The output of a robot joint passes through this part, from a gear's thin steel cup to the next link, with up to 204 N m. Depths run back from its front face. The link has a 62 mm socket, 11 mm deep, two 6 mm pins on a 52 mm circle at 0 and 135 degrees, and eight radial M4 screws at depth 5.5, from 22.5 degrees. A seal runs on 48 mm from 11.5 to 15.5. A bearing of 40 mm bore follows to 25.5, with a 0.3 mm shim in front. A clamp disc fills the bearing's last 3 mm. Behind it the cup, bored 20 mm, ends at 31.5 and is held by eight M6 x 20 screws on a 30 mm circle and two 3 mm pins on 34. Wires pass through an 8 mm way, continued from 17.5 by a bonded tube of 9.3 mm. Quantity: 2,000 yearly.

The cup drives by friction under its screws: 204 / 0.015 = 13.6 kN, so at a friction of 0.15 each M6 needs about 11 kN of preload. Over 11 mm of thread, which fills seven eighths of the 6 mm cylinder, that is roughly 62 MPa in shear, which is why I use 7075-T6.

The part is turned from bar in two set-ups, with steps of 62, 48, 40 and 20 mm for link, seal, bearing and cup. The bearing seat stops at 22.5 mm, where the clamp disc rests on the hub, and the shim sets how hard the disc pinches the ring. Hard anodising gives the seal a wear-resistant track. All other surfaces are masked, because a 0.05 mm layer adds about 0.05 mm to a diameter and the 62 mm step has only 0.02 mm of play in the link.

Each 6 mm pin takes up to 204 / 0.052 = 3.9 kN, or 139 MPa in shear. The pin holes are 8.5 mm deep and lie midway between the radial threads.

A funnel 38 mm wide and 5 mm deep gives the wires room to bend in front. It leaves 3 mm above the M6 drillings. Behind the 8 mm way, a 9.35 mm bore takes the tube with room for adhesive.

The model, in CadQuery:

```python
"""Large output hub."""

import math
import cadquery as cq

SEAM = 0.5
SLIP = 0.02
BOND = 0.05
PRESS = 0.02  # interference of pins and bushes
SHIM_T = 0.3
PITCH = {4: 0.7, 6: 1}
BEARING_W, SEAL_W = 10, 4
DISC_T = 2
DISC_SPIGOT = 3
TUBE_BORE = 8
TUBE_SEAT = 14
TUBE_NECK_D = 9.3
NECK_SCREWS = 8
BOSS_PIN_D = 3
BOSS_PIN_L = 14
NECK_ANGLE, HUB_PIN_ANGLES = 22.5, (0, 135)  # two pins in a hub's face carry the torque into the link, which fits them one way only

hub_d, neck_l, funnel_l, end_wall, hub_pin, neck_screw = 62, 11, 5, 6, 6, 4
bearing_bore, seal_bore = 40, 48
boss_t, boss_bore, boss_pcd, boss_screws, boss_screw, boss_screw_l, boss_pin_pcd = 4, 20, 30, 8, 6, 20, 34

# Stations are depths behind the seam of the joint, which is the hub's front face: z = 0, with depths toward -z.
hub_pin_l, hub_pin_pcd = 2 * hub_pin + 2, hub_d - hub_pin - 4
hub_pin_depth = hub_pin_l - end_wall + SEAM
bearing_front = neck_l + SEAM + SEAL_W
bearing_back = bearing_front + BEARING_W
hub_back = bearing_back - DISC_SPIGOT
cup_front = bearing_back + DISC_T
tube_front = cup_front + boss_t - TUBE_SEAT
end = -cup_front - boss_t + SEAM

# (radius, z) of the half section
edge = 0.4
neck_r, seal_r, bearing_r, boss_r = (hub_d - SLIP) / 2, seal_bore / 2, bearing_bore / 2, (boss_bore - SLIP) / 2
seal_end = SHIM_T - bearing_front
outside = [
    (neck_r - edge, 0), (neck_r, -edge), (neck_r, -neck_l + edge), (neck_r - edge, -neck_l),
    (seal_r, -neck_l), (seal_r, seal_end + edge), (seal_r - edge, seal_end),
    (bearing_r, seal_end), (bearing_r, -hub_back + edge), (bearing_r - edge, -hub_back),
    (boss_r, -hub_back), (boss_r, end + edge), (boss_r - edge, end),
]
funnel_r, tube_r, tube_neck_r = (hub_d - 24) / 2, TUBE_BORE / 2, (TUBE_NECK_D + BOND) / 2
inside = [
    (funnel_r + 1, 0), (funnel_r, -1), (funnel_r, -funnel_l),
    (tube_r + 1, -funnel_l), (tube_r, -funnel_l - 1), (tube_r, -tube_front),
    (tube_neck_r, -tube_front), (tube_neck_r, end + 0.3), (tube_neck_r + 0.3, end),
]
hub = cq.Workplane("XZ").polyline(outside + inside[::-1]).close().revolve(360, (0, 0, 0), (0, 1, 0))


def tap_drill(d, depth):
    """Diameter and depth of the hole that is drilled for a thread."""
    return d - PITCH[d], depth + 3 * PITCH[d]


# Threads and pin holes in the shoulder round the boss
shoulder = cq.Workplane("XY", origin=(0, 0, -hub_back))
boss_depth = boss_screw_l + SEAM - boss_t - DISC_T - DISC_SPIGOT
for d, depth in ((boss_screw, boss_depth), tap_drill(boss_screw, boss_depth)):
    hub = hub.copyWorkplane(shoulder).polarArray(boss_pcd / 2, 0, 360, boss_screws).circle(d / 2).cutBlind(depth)
hub = (
    hub.copyWorkplane(shoulder)
    .polarArray(boss_pin_pcd / 2, 180 / boss_screws, 360, 2)
    .circle((BOSS_PIN_D - PRESS) / 2)
    .cutBlind(BOSS_PIN_L + SEAM - boss_t - DISC_T - DISC_SPIGOT)
)

# Radial threads in the neck
neck_depth = neck_screw + 4
neck_side = cq.Plane.named("YZ", origin=(hub_d / 2, 0, -neck_l / 2))
drill_d, drill_depth = tap_drill(neck_screw, neck_depth)
neck_thread = cq.Workplane(neck_side).circle(neck_screw / 2).extrude(-(neck_depth + SLIP / 2))
neck_drill = cq.Workplane(neck_side).circle(drill_d / 2).extrude(-(drill_depth + SLIP / 2))
neck_hole = neck_thread.union(neck_drill)
for i in range(NECK_SCREWS):
    hub = hub.cut(neck_hole.rotate((0, 0, 0), (0, 0, 1), NECK_ANGLE + 360 * i / NECK_SCREWS))

# Pin holes in the front face
pins = [(hub_pin_pcd / 2 * math.cos(math.radians(a)), hub_pin_pcd / 2 * math.sin(math.radians(a))) for a in HUB_PIN_ANGLES]
hub = hub.copyWorkplane(cq.Workplane("XY")).pushPoints(pins).circle((hub_pin - PRESS) / 2).cutBlind(-hub_pin_depth)

result = hub
```
